- Last gear and output shaft of a steering servo: 0.35 N m peak, 0.12 lasting. 100,000 a year.
- Datum: gear's underside on its axis, z up; +y points away from the driving pinion and marks the centre of travel.
- Driven 32:11 by a pinion 10.75 away: 11 teeth, module 0.5, 25°, shift +0.3, addendum 0.9, z 0 to 5.1. Above it that gear's wheel comes within 3.79 of this axis, up to z 8.2.
- Bearings 6 x 10 x 2.5: lower from z 0.95, its inner ring fixed on a spigot; upper from z 8.45, its outer ring fixed.
- Nitrile ring 6 x 1 in a 7.6 gland, z 11.15 to 12.3, slid on from above.
- Horn: 25-tooth, 5.9 spline, 2.6 screw, from z 13.05 to about 16.
- Sensor shaft: 3 mm with a 0.8 flat that faces +y at centre, tip z 7.15; no play.
- Fixed stops 111° either side of centre, from radius 5.3 outward, undersides z 5.3; travel ends at ±95°.
- Side walls at radius 8.5.

Everything here turns together, so gear, lug, seal land and spline are one acetal moulding. Teeth, land and spline lie in the same mould half, and no parting line crosses them.

The tip diameter is 16.6 mm, 0.2 mm inside the walls. A 4.8 mm face carries 0.35 / 0.008 = 44 N. The lower bearing is pressed into the rim at tooth level, with only 0.03 mm of grip, because the press stretches the toothed rim.

A 7 mm collar clears the neighbouring wheel and carries the upper bearing. The land is 5.98 mm, and a 20° cone leads the ring onto it from the spline's gaps. At the spline's root, 5.45 mm with a 2.1 mm hole, the shear is 11 MPa.

The lug spans 16° each side, which turns the 111° stops into ±95°. Two small crush ribs bear on the sensor's flat and take up its play.

The part in CadQuery (millimetres):

```python
"""Output gear."""

import cadquery as cq
from math import acos, cos, pi, radians, sin, tan

wall_draft = 0.5
boss_draft = 1
inside_r = 0.4
gland_h = 1.15
seat_play = 0.1
lead_in = 0.3
module, wheel, wheel_shift = 0.5, 32, -0.3
pressure_angle, addendum = 25, 0.9  # short, steep teeth bear a stall; contact ratio 1.22
flank_depth = 0.82  # share of the addendum below which the flanks run into a fully rounded root
deck_z, deck_t = 22.5, 1.3
hair = 0.05
gear_room = 0.25
gear_gap = 0.3
output_float = 0.2
first_face = 1.1
second_face = 1.6
output_face = 4.8
first_z = deck_z + gear_room
second_z = first_z + first_face + gear_gap
output_z = second_z + second_face + gear_gap
well_d, well_deep = 1.4, 0.25  # each gear's three gates break off in wells
output_gate_r = 6.3
output_web = 1.1
collar_d = 7
shaft_d, shaft_top, shaft_tip_r = 6, 42, 0.5
spline_teeth, spline_d, spline_root_d = 25, 5.9, 5.45
land_taper, land_blend_r = 20, 0.4  # the shaft seal's lead-in (ISO 3601-2), from the spline's roots to the land
socket_room, socket_grip = 0.4, 0.04  # over and round the potentiometer's shaft
crush_d, crush_pitch, crush_in = 0.8, 1.6, 0.045  # two ribs bear on its flat, so that the feedback has no play
horn_hole_d, horn_hole_deep = 2.1, 6.5  # for a 2.6 horn screw
lug_out = 7.2
lug_h = 3
lug_half = 16
bearing_z = 34.5
lower_bearing_z = 27
bearing_d = 10
bearing_h = 2.5
outer_ring_bore = 8.6
shaft_grip, bearing_grip, bearing_play = 0.05, 0.03, 0.02
pot_shaft_d = 3
pot_flat = 0.8
pot_shaft_l = 12
deck_under = deck_z - deck_t
gland_z = bearing_z + bearing_h + output_float


def level(z):
    return cq.Workplane("XY", origin=(0, 0, z))


def polar(r, angle):
    return (r * cos(angle), r * sin(angle))


def post(r, z0, z1, taper=wall_draft):
    """A round boss or core pin of radius r at z0, slimmer toward z1."""
    height = abs(z1 - z0)
    end_r = r - height * tan(radians(taper))
    cone = cq.Solid.makeCone(r, end_r, height, cq.Vector(0, 0, z0), cq.Vector(0, 0, z1 - z0))
    return cq.Workplane(obj=cone)


def mouth(r, z, way, size=lead_in):
    """The lead-in of a hole that runs up (1) or down (-1) from z."""
    return post(r + size, z, z + way * (size + 0.05), 45)


def teeth(phase):
    """An involute spur gear's section, each root one arc that runs smoothly into both flanks; one tooth points along phase."""
    alpha, pitch_r, gap = radians(pressure_angle), module * wheel / 2, pi / wheel
    base_r, tip_r = pitch_r * cos(alpha), pitch_r + module * (wheel_shift + addendum)
    form_r = pitch_r + module * (wheel_shift - flank_depth * addendum)
    middle_r = form_r + 0.4 * (tip_r - form_r)

    def half(r):
        roll = acos(base_r / r)
        return (pi / 2 + 2 * wheel_shift * tan(alpha)) / wheel + tan(alpha) - alpha - tan(roll) + roll

    opening = gap - half(form_r)
    lean = opening + acos(base_r / form_r)
    root_r = form_r * (cos(opening) - sin(opening) * (1 - sin(lean)) / cos(lean))
    section = level(0).moveTo(*polar(form_r, radians(phase) - half(form_r)))
    for k in range(wheel):
        at = radians(phase) + 2 * gap * k
        section = (
            section
            .threePointArc(polar(middle_r, at - half(middle_r)), polar(tip_r, at - half(tip_r)))
            .threePointArc(polar(tip_r, at), polar(tip_r, at + half(tip_r)))
            .threePointArc(polar(middle_r, at + half(middle_r)), polar(form_r, at + half(form_r)))
            .threePointArc(polar(root_r, at + gap), polar(form_r, at + gap + opening))
        )
    return section.close()


# Gear, stop lug, seal land and spline in one moulding; z = 0 is its underside.
web_z, collar_z, spline_z, top = output_face - output_web, bearing_z - output_z, gland_z + gland_h - output_z, shaft_top - output_z
land_r, nose_r = (shaft_d - bearing_play) / 2, spline_root_d / 2 - hair
nose_top = spline_z + (land_r - nose_r) / tan(radians(land_taper))

flank_d = (spline_d + spline_root_d) / 2
spline = level(spline_z).moveTo(*polar(flank_d / 2, -0.5 * pi / spline_teeth))
for k in range(2 * spline_teeth):
    crest_d = spline_root_d if k % 2 else spline_d
    spline = spline.threePointArc(
        polar(crest_d / 2, pi * k / spline_teeth),
        polar(flank_d / 2, pi * (k + 0.5) / spline_teeth),
    )
spline = spline.close().extrude(top - spline_z)
spline = spline.intersect(post(spline_d / 2 + (top - spline_z - shaft_tip_r) * tan(radians(40)), spline_z, top, 40))

gear = teeth(-90 + 180 / wheel).extrude(output_face)

# Pocket for the lower bearing, level with the middle of the teeth.
seat_z = lower_bearing_z - output_z
wells = (
    level(0)
    .polarArray(output_gate_r, 0, 360, 3)
    .eachpoint(post(well_d / 2, 0, well_deep, 20).val())
)
gear = (
    gear
    .cut(post(bearing_d / 2 + lead_in, 0, seat_z - lead_in, boss_draft))
    .cut(mouth((bearing_d - bearing_grip) / 2, seat_z - lead_in, 1))
    .cut(level(0).circle((bearing_d - bearing_grip) / 2).extrude(seat_z + bearing_h))
    .cut(level(0).circle(outer_ring_bore / 2).extrude(web_z))
    .cut(wells)
)

collar_foot = cq.selectors.BoxSelector(
    (-collar_d, -collar_d, output_face - 0.1),
    (collar_d, collar_d, output_face + 0.1),
    boundingbox=True,
)
gear = (
    gear
    .union(post(collar_d / 2, output_face, collar_z))
    .edges(collar_foot)
    .edges(cq.selectors.NearestToPointSelector((0, 0, output_face)))
    .fillet(inside_r)
)

# The upper bearing slips over the seal's land and is pressed on its seat.
gear = gear.union(level(collar_z).circle((shaft_d + shaft_grip) / 2).extrude(bearing_h))

# Above the gland the land tapers into the spline's gaps, so that the seal slides on over no square edge.
blend = land_blend_r * tan(radians(land_taper / 2))
land = (
    cq.Workplane("XZ")
    .moveTo(0, collar_z)
    .lineTo(land_r, collar_z)
    .lineTo(land_r, spline_z - blend)
    .tangentArcPoint(
        (land_r - blend * sin(radians(land_taper)), spline_z + blend * cos(radians(land_taper))),
        relative=False,
    )
    .lineTo(nose_r, nose_top)
    .lineTo(0, nose_top)
    .close()
    .revolve(360, (0, 0, 0), (0, 1, 0))
)
lug = (
    level(output_face)
    .polyline([polar(r, radians(90 + side * lug_half)) for r, side in ((shaft_d / 2, -1), (lug_out, -1), (lug_out, 1), (shaft_d / 2, 1))])
    .close()
    .extrude(lug_h, taper=wall_draft)
)
gear = gear.union(land).union(spline).union(lug)

# D socket for the potentiometer's shaft, and the blind hole for the horn screw.
flat_y = pot_shaft_d / 2 - pot_flat
crush_y = flat_y - crush_in + crush_d / 2
socket = (
    cq.Sketch()
    .circle((pot_shaft_d - socket_grip) / 2)
    .push([(0, flat_y + seat_play + pot_shaft_d / 2)])
    .rect(pot_shaft_d, pot_shaft_d, mode="s")
    .reset()
    .push([(-crush_pitch / 2, crush_y), (crush_pitch / 2, crush_y)])
    .circle(crush_d / 2, mode="s")
    .reset()
)
gear = (
    gear
    .cut(level(web_z).placeSketch(socket).extrude(deck_under + pot_shaft_l + socket_room - output_z - web_z))
    .cut(mouth(pot_shaft_d / 2, web_z, 1))
    .cut(level(top).circle(horn_hole_d / 2).extrude(-horn_hole_deep))
    .cut(mouth(horn_hole_d / 2, top, -1))
)

result = gear
```
